Frame and circuit of a small robot car. Datum: axle centre; x left, y rearward, mm.
- Wheels: 43 diameter, 18 wide, centred at x=±39, axle 5 below the underside.
- Motor mounts: 3.1 holes (±21.3,±13.25).
- Caster: M2 (±8,60.4).
- Cell holder: 1.3 pins (±36.5,35).
- Switch: three 1.25x0.8 blades, pitch 4.7, (0,67.5).
- Pin rows, 0.64 square, pitch 2.54, lengthwise: 20 at (±8.89,-2.6); 4 at (-23.3,51.4), (-5.6,51.4), (12.7,51.4); 3 at (-34.5,63.2).
- Crosswise: 4 at (-20.9,-20.2), (0,-29.8); 6 at (20.1,-20.2).
- Blocks: 4x3 (26.2,50.2); 2x2 (15.2,21.5).
- Line sensors (±4.2,-39.8), (±17.7,-35.4): pins 2.54x5.5, 2.3 posts 3.8 apart, 0.8 pip offset (2.45,4.65).
- Pin pairs, lengthwise: (±30.4,-27.5) 3.4; (-31.7,52.7) 4. Crosswise: (±23.9,20.4) 2.5; (0,-45.8) 1.9; (-12.3,67.3) 7.2.
- Hand: 50 N down at (0,35).
- Room: 110 x 135.
- Indoors; 10,000 a year.

The board has to carry both circuit and load, so it is FR4, 1.6 mm thick, etched and then routed to shape in a panel.

The wheels set the waist. Their inner sides are at x = 30, so the waist is 58 mm wide and leaves 1.0 mm each side. The notches are 46 mm long and clear the tyres by about 2 mm at each end. With 50 N at y = 35, the axle carries 21 N. That gives 21 x 23 = 483 N mm at the end of the waist, or about 20 MPa.

The nose is one arc of 46 mm radius, which holds all four line sensors. The tail ends in two ears and a blunt lobe.

Holes are 1.0 mm for the square pins, 1.6 for the cell holder, 1.8 for the switch blades and 2.2 for the M2 screws. Two 3 mm tooling holes lie near the nose. Six break-off tabs leave five small bites each along the edge.

The part in FreeCAD (millimetres):

```python
"""Chassis board. z = 0 is its underside, 5 mm above the axle's centre."""

import FreeCAD as App
import Part
from FreeCAD import Vector
from math import cos, radians, sin, sqrt

BOARD_T = 1.6
NOSE_Y, NOSE_R, NOSE_TIP_R = -49, 46, 1.2
NOTCH_Y, WAIST_X, NOTCH_R = 23, 29, 0.8
FLANK_X, FLANK_R = 47.3, 5
TAIL_Y, EAR_X, LOBE_X = 71, 37, 17
EAR_ROOT, EAR_ROOT_R, EAR_TIP_R = (26, 64), 0.6, 0.3
TOOLING_AT, TOOLING_D = (14.6, -28), 3
PIN_HOLE, TAG_HOLE, BLADE_HOLE, SCREW_HOLE = 1.0, 1.6, 1.8, 2.2
BITE_D, BITE_PITCH, BITES = 0.5, 0.8, 5  # drilled along the edge where the board breaks out of its panel
NOSE_TABS, FLANK_TAB_Y, EAR_TAB_Y = (-39.5, -14.7, 39.5), 58, 67.5
RIVET_X, RIVET_Y, RIVET_HOLE = 21.3, 13.25, 3.1
CASTER_Y = 60.4
CASTER_X = 8
CELL_Y = 35
CONTACT_PIN_X = 36.5
PITCH = 2.54
PORT_Y, PORT_XS = 51.4, (-23.3, -5.6, 12.7)  # I2C, GPIO, I2C
SERVO_AT = (26.2, 50.2)
SELECTOR_AT = (15.2, 21.5)
PICO_Y = -2.6
PICO_ROWS = 17.78
PICO_PINS = 20
USB = (7.5, 5.6, 2.5)
USB_LEGS = 7.2
DISPLAY_AT = (-20.9, -20.2)
RADIO_AT = (20.1, -20.2)
RANGER_PINS_Y = -29.8
LINE_SENSORS = [(17.7, -35.4), (4.2, -39.8), (-4.2, -39.8), (-17.7, -35.4)]
LINE_PINS = (PITCH, 5.5)
LINE_PEGS = 3.8
PEG_HOLE = 2.5
LINE_PIP = (2.45, 4.65)
PIP_HOLE = 1.0
LIGHT_X = 30.4
LIGHT_Y = -27.5
LIGHT_PINS = 3.4
MIC_AT = (0, -45.8)
MIC_PINS = 1.9
BUZZER_AT = (-31.7, 52.7)
BUZZER_PINS = 4
RECEIVER_AT = (-34.5, 63.2)
SWITCH_AT = (0, 67.5)
SWITCH_PINS = 4.7
CHARGE_AT = (-12.3, 68.7)
XH_AT = (23.9, 20.4)
XH_PITCH = 2.5
SIDES = (1, -1)  # left, right


def row(count, at=(0, 0), pitch=PITCH, along=(1, 0)):
    """Pin places, evenly spaced about a point."""
    return [(at[0] + along[0] * pitch * (k - (count - 1) / 2), at[1] + along[1] * pitch * (k - (count - 1) / 2)) for k in range(count)]


REARWARD, FORWARD = (0, 1), (0, -1)
PINS = {
    "pico": row(PICO_PINS, (-PICO_ROWS / 2, PICO_Y), along=FORWARD) + row(PICO_PINS, (PICO_ROWS / 2, PICO_Y), along=REARWARD),
    "display": row(4, DISPLAY_AT),
    "radio": row(6, RADIO_AT),
    "ranger": row(4, (0, RANGER_PINS_Y)),
    **{f"port {k}": row(4, (x, PORT_Y), along=REARWARD) for k, x in enumerate(PORT_XS, 1)},
    "servo": [p for at in row(3, SERVO_AT, along=REARWARD) for p in row(4, at)],
    "selector": [p for at in row(2, SELECTOR_AT, along=REARWARD) for p in row(2, at)],
    **{f"line {k}": [p for end in row(2, at, LINE_PINS[1], REARWARD) for p in row(2, end)] for k, at in enumerate(LINE_SENSORS, 1)},
    **{f"light {k}": row(2, (s * LIGHT_X, LIGHT_Y), LIGHT_PINS, REARWARD) for k, s in enumerate(SIDES, 1)},
    **{f"motor {k}": row(2, (s * XH_AT[0], XH_AT[1]), XH_PITCH) for k, s in enumerate(SIDES, 1)},
    "microphone": row(2, MIC_AT, MIC_PINS),
    "buzzer": row(2, BUZZER_AT, BUZZER_PINS, REARWARD),
    "receiver": row(3, RECEIVER_AT, along=FORWARD),  # output, ground, supply: left to right for one who faces the lens
    "charge": row(2, (CHARGE_AT[0], CHARGE_AT[1] - USB[1] / 4), USB_LEGS),
}
CELL_PINS = row(2, (0, CELL_Y), 2 * CONTACT_PIN_X)  # plus, minus
SWITCH_BLADES = row(3, SWITCH_AT, SWITCH_PINS)
RIVETS = [(s * RIVET_X, t * RIVET_Y) for s in SIDES for t in SIDES]
CASTER_SCREWS = row(2, (0, CASTER_Y), 2 * CASTER_X)


def edge_tab(start, end, y):
    """The bites of one break-off tab on a straight edge."""
    way = (Vector(*end) - Vector(*start)).normalize()
    return row(BITES, (start[0] + (y - start[1]) * way.x / way.y, y), BITE_PITCH, (way.x, way.y))


TAB_BITES = [*[(NOSE_R * sin(a), NOSE_Y + NOSE_R * (1 - cos(a))) for tab in NOSE_TABS for a, _ in row(BITES, (radians(tab), 0), BITE_PITCH / NOSE_R)],
             *[p for s in SIDES for p in edge_tab((s * FLANK_X, NOTCH_Y), (s * EAR_X, TAIL_Y), FLANK_TAB_Y)], *edge_tab(EAR_ROOT, (EAR_X, TAIL_Y), EAR_TAB_Y)]
PLAIN_HOLES = {RIVET_HOLE: RIVETS, SCREW_HOLE: CASTER_SCREWS, TOOLING_D: row(2, (0, TOOLING_AT[1]), 2 * TOOLING_AT[0]), BITE_D: TAB_BITES,
               PEG_HOLE: [p for at in LINE_SENSORS for p in row(2, at, LINE_PEGS)], PIP_HOLE: [(x + LINE_PIP[0], y + LINE_PIP[1]) for x, y in LINE_SENSORS]}


def board_blank():
    """Round nose, two wheel notches, and a tail with two ears."""
    tip_x = sqrt(NOSE_R ** 2 - (NOSE_Y + NOSE_R + NOTCH_Y) ** 2)
    left = [(tip_x, -NOTCH_Y), (WAIST_X, -NOTCH_Y), (WAIST_X, NOTCH_Y), (FLANK_X, NOTCH_Y), (EAR_X, TAIL_Y), EAR_ROOT, (LOBE_X, TAIL_Y)]
    points = [Vector(x, y, 0) for x, y in left + [(-x, y) for x, y in reversed(left)]]
    nose = Part.Arc(points[-1], Vector(0, NOSE_Y, 0), points[0]).toShape()
    outline = Part.Wire([*Part.makePolygon(points).Edges, nose])
    blank = Part.Face(outline).extrude(Vector(0, 0, BOARD_T))
    for x, radius in ((tip_x, NOSE_TIP_R), (WAIST_X, NOTCH_R), (FLANK_X, FLANK_R), (EAR_X, EAR_TIP_R), (EAR_ROOT[0], EAR_ROOT_R)):
        corners = [e for e in blank.Edges
                   if abs(e.CenterOfMass.z - BOARD_T / 2) < 1e-4 and abs(abs(e.CenterOfMass.x) - x) < 1e-4]
        blank = blank.makeFillet(radius, corners)
    return blank


holes = []
for diameter, places in (*PLAIN_HOLES.items(), (TAG_HOLE, CELL_PINS), (BLADE_HOLE, SWITCH_BLADES), (PIN_HOLE, sum(PINS.values(), []))):
    holes += [Part.makeCylinder(diameter / 2, BOARD_T + 2, Vector(x, y, -1)) for x, y in places]

board = board_blank().cut(holes).removeSplitter()

result = board
Part.show(result)
```
